We need the bearing sleeve at the heart of a plastic pump impeller. It also has to hold a ring magnet true while polypropylene is moulded round both.

Take the running face of the rear thrust washer as zero, forward positive. The front washer's face is at 33.5 mm, and the impeller should float about 1 mm between them. Both washers are alumina, 10 mm across. The fixed alumina spindle is 5.9 mm in diameter.

The magnet is 27 mm outside, 16 mm in the bore, and lies from −4.5 to 17.5 mm. It has two opposite keyways, 3 mm wide, in its bore. The moulding melt enters from the rear and pushes the magnet forward.

Speed is 2,670 rpm and thrust about 10 N. The pumped liquid, at up to 75 °C, is the only lubricant and must reach every rubbing face. Plan for 20,000 a year.

The sleeve must survive hot water and then a shot of molten polypropylene. PPS melts well above polypropylene's moulding temperature, so it keeps its shape. The parts list carries it as PPS-GF40, but it must be the bearing grade, with carbon fibre and PTFE. It is injection moulded, and the bore is reamed to 6 mm for 0.1 mm of play on the spindle. Wear against alumina remains to be tested.

Length is 33.5 − 1 = 32.5 mm. The sleeve is 10.2 mm across at its thickest and tapers slightly both ways for draft.

Four fins, 1.5 mm thick, reach out to the magnet's bore with 0.02 mm of radial play. Between them the polypropylene can flow in and fill the keyways. At the front each fin steps out 1.5 mm to form a shoulder. The melt presses the magnet against these four shoulders, which square it.

Two grooves, 1.6 mm wide and 0.7 mm deep at their ends, run along the bore and continue across both end faces. Liquid can therefore pass over one thrust face, through the bearing and over the other.

CAD program (CadQuery, mm):

```python
"""Impeller bush. z runs forward from the back of the impeller; the rear thrust washer's running face, the brief's zero, is at z = 6 with the float shared equally."""

from math import radians, tan
import cadquery as cq

DRAFT, LONG_DRAFT = 1, 0.6
CASING_AT = 33
HUB_Z = 17.5
CUP_AT = 30
CUP_DEPTH = 21.5
SPINDLE_FLAT_L = 7
WASHER_T = 1.5
END_FLOAT = 1
IMPELLER_AT = 9.5
CAP_T = 1.5
BUSH_BORE = 6
BUSH_R = 5.1
RINSE_W = 1.6
RINSE_DEPTH = 0.7
FINS = 4
FIN_T = 1.5
FIN_L = 13
FIN_PLAY = 0.02
FIN_STEP = 1.5
DRIVEN_BORE = 16
DRIVEN_L = 22
MAGNET_TO = CAP_T + DRIVEN_L
REAR_WASHER_AT = CUP_AT - CUP_DEPTH + SPINDLE_FLAT_L - WASHER_T
FRONT_WASHER_AT = CASING_AT + HUB_Z - WASHER_T
BUSH_FROM = REAR_WASHER_AT + WASHER_T + END_FLOAT / 2 - IMPELLER_AT
BUSH_TO = FRONT_WASHER_AT - END_FLOAT / 2 - IMPELLER_AT


def lean(depth, angle=LONG_DRAFT):
    return depth * tan(radians(angle))


def make_bush_sleeve():
    return (
        cq.Workplane("XZ")
        .polyline([
            (0, BUSH_FROM),
            (BUSH_R - lean(MAGNET_TO - BUSH_FROM), BUSH_FROM),
            (BUSH_R, MAGNET_TO),
            (BUSH_R - lean(BUSH_TO - MAGNET_TO), BUSH_TO),
            (0, BUSH_TO),
        ])
        .close()
        .revolve(360, (0, 0, 0), (0, 1, 0))
    )


def make_rinse_grooves():
    """Liquid runs from behind the magnet to the impeller's eye: across one thrust face, along the bore, and across the other."""
    section = cq.Sketch().rect(BUSH_BORE + 2 * RINSE_DEPTH, RINSE_W).vertices().fillet(0.5).reset()
    grooves = cq.Workplane("XY")
    for z, way in ((BUSH_FROM, 1), (BUSH_TO, -1)):
        face = cq.Workplane("XY", origin=(0, 0, z))
        along = face.placeSketch(section).extrude(way * (BUSH_TO - BUSH_FROM) / 2, taper=LONG_DRAFT)
        across = face.box(3 * BUSH_R, RINSE_W, 2 * RINSE_DEPTH)
        grooves = grooves.add(along.union(across))
    return grooves.combine()


seat_r, shoulder_r = DRIVEN_BORE / 2 - FIN_PLAY, DRIVEN_BORE / 2 + FIN_STEP

# fins centre the magnet, and their shoulders square it
fins = cq.Sketch().parray(shoulder_r / 2 + 1, 0, 360, FINS).rect(shoulder_r - 2, FIN_T).reset()
shoulders = cq.Workplane("XY", origin=(0, 0, MAGNET_TO)).placeSketch(fins).extrude(FIN_STEP, taper=DRAFT)

bush = (
    cq.Workplane("XY", origin=(0, 0, MAGNET_TO))
    .placeSketch(fins)
    .extrude(-FIN_L, taper=LONG_DRAFT)
    .intersect(cq.Workplane("XY").circle(seat_r).extrude(MAGNET_TO))
    .union(shoulders)
    .union(make_bush_sleeve())
    .cut(cq.Workplane("XY").circle(BUSH_BORE / 2).extrude(BUSH_TO))
    .cut(make_rinse_grooves())
)

result = bush
```
